If the lift of a wafer pod opener overruns, its carriage must hit something soft before it leaves the rail. This part holds a urethane collar at each end of one rail. Heights run from the top of the bed that carries the rail.

- Collar: 18 mm outside, 12 mm bore, 8 mm long, with its axis square to the bed. It is bonded on.
- Carriage: its edge, 16 to 26 mm high, meets the collar's side.
- Bed: aluminium, 18 mm wide and 10 mm thick. The collar's axis is 7.5 mm from one long edge and 11 mm past the rail's end, and the bed runs on for another 9 mm.
- Load: the motor's peak thrust of 540 N, along the bed, in either direction.
- A cover lies 32 mm above the bed.
- Clean air with traces of grease, 5 to 30 °C.
- 600 a year, four in each opener.

The thrust comes from the side, well above the bed, so the post must not tip. Its foot is 15 mm across, which brings it just to the bed's nearer edge, and one M5 × 30 screw through the middle pulls it down.

The carriage meets the collar between 16 and 23 mm up, on average at 19.5 mm. The moment is 540 × 19.5 = 10,500 N mm. Over the foot's 7.5 mm radius the screw must pull with 1.4 kN to keep the post from tipping, or 99 MPa in an M5. To keep the foot from sliding takes more: at a friction of 0.15 the preload must be 540 / 0.15 = 3.6 kN, or 254 MPa. Tightening by torque can leave the preload a fifth short, so the screw is set to 4.5 kN, with about 0.2 × 4.5 kN × 5 mm = 4.5 N m. That is 317 MPa, or about 415 MPa with the twist of tightening; an A2-70 screw yields at 450 MPa, so it holds.

The foot is 15 mm high. Above it a 12 mm neck, 8 mm long, takes the collar, which rests on the 1.5 mm shoulder. The screw's 8.5 mm head sits on the neck's end and leaves the collar free. It ends 28 mm up, 4 mm below the cover.

The post is turned from 303 bar, neck and bore in one chucking. Then the foot is faced, and the part is tumbled and passivated.

CAD program (build123d, mm):

```python
"""Buffer post. Takes the motor's peak thrust, should the carriage overrun."""

from typing import NamedTuple
from build123d import *

FRONT = (0, -1, 0)
UP = (0, 0, 1)
ORIGIN, SIDES, CUT = (0, 0, 0), (-1, 1), Mode.SUBTRACT
LIFT_OVERTRAVEL = 2
LIFT_RAIL_L = 550
BED_W = 15
BED_T = 10
BUFFER_D, BUFFER_H, POST_D, POST_H = 18, 8, 12, 23
CLEARANCE = {2: 2.4, 3: 3.4, 4: 4.5, 5: 5.5, 6: 6.6, 8: 9}


class Screws(NamedTuple):
    """A pattern of like screws: where their heads bear, the way they point, the length that they pass freely, and how deep the heads are sunk."""
    kind: str
    d: float
    length: float
    seats: list
    way: tuple
    grip: float
    sunk: float = 0

    def at(self, *places):
        """The pattern at each of these places, which are all turned alike."""
        way = (places[0] * Pos(self.way)).position - places[0].position
        return self._replace(seats=[tuple((p * Pos(s)).position) for p in places for s in self.seats], way=tuple(way))

    def seen_from(self, place):
        return self.at(place.inverse())

    def mouths(self):
        return [Vector(s) + Vector(self.way) * self.grip for s in self.seats]


def facing(at, way, across=None):
    """A place at a point, its z along way."""
    return Plane(origin=at, x_dir=across, z_dir=way).location


BUFFER_SCREWS = Screws("Cap", 5, 30, [(0, BED_T + POST_H, s * ((LIFT_RAIL_L + BUFFER_D) / 2 + LIFT_OVERTRAVEL)) for s in SIDES], FRONT, POST_H)


def rounds(d, length, points=(ORIGIN,), way=UP, mode=Mode.ADD):
    with Locations(*[facing(p, way) for p in points]):
        Cylinder(d / 2, length, align=(Align.CENTER, Align.CENTER, Align.MIN), mode=mode)


def drill(d, depth, points=(ORIGIN,), way=UP):
    rounds(d, depth, points, way, CUT)


def outline(*corners):
    """A sketch through corners (u, v) or (u, v, radius)."""
    with BuildSketch() as sketch:
        with BuildLine():
            Polyline(*[c[:2] for c in corners], close=True)
        make_face()
        for u, v, radius in (c for c in corners if len(c) == 3):
            fillet(sketch.vertices().sort_by_distance((u, v, 0))[0], radius)
    return sketch.sketch


def turned(*corners):
    """Revolves a profile in (radius, z)."""
    revolve(Plane.XZ * outline(*corners), Axis.Z)


shoulder = POST_H - BUFFER_H
with BuildPart() as part:
    turned((0, 0), (BED_W / 2, 0), (BED_W / 2, shoulder), (POST_D / 2, shoulder), (POST_D / 2, POST_H), (0, POST_H))
    drill(CLEARANCE[BUFFER_SCREWS.d], POST_H)

result = part.part
```
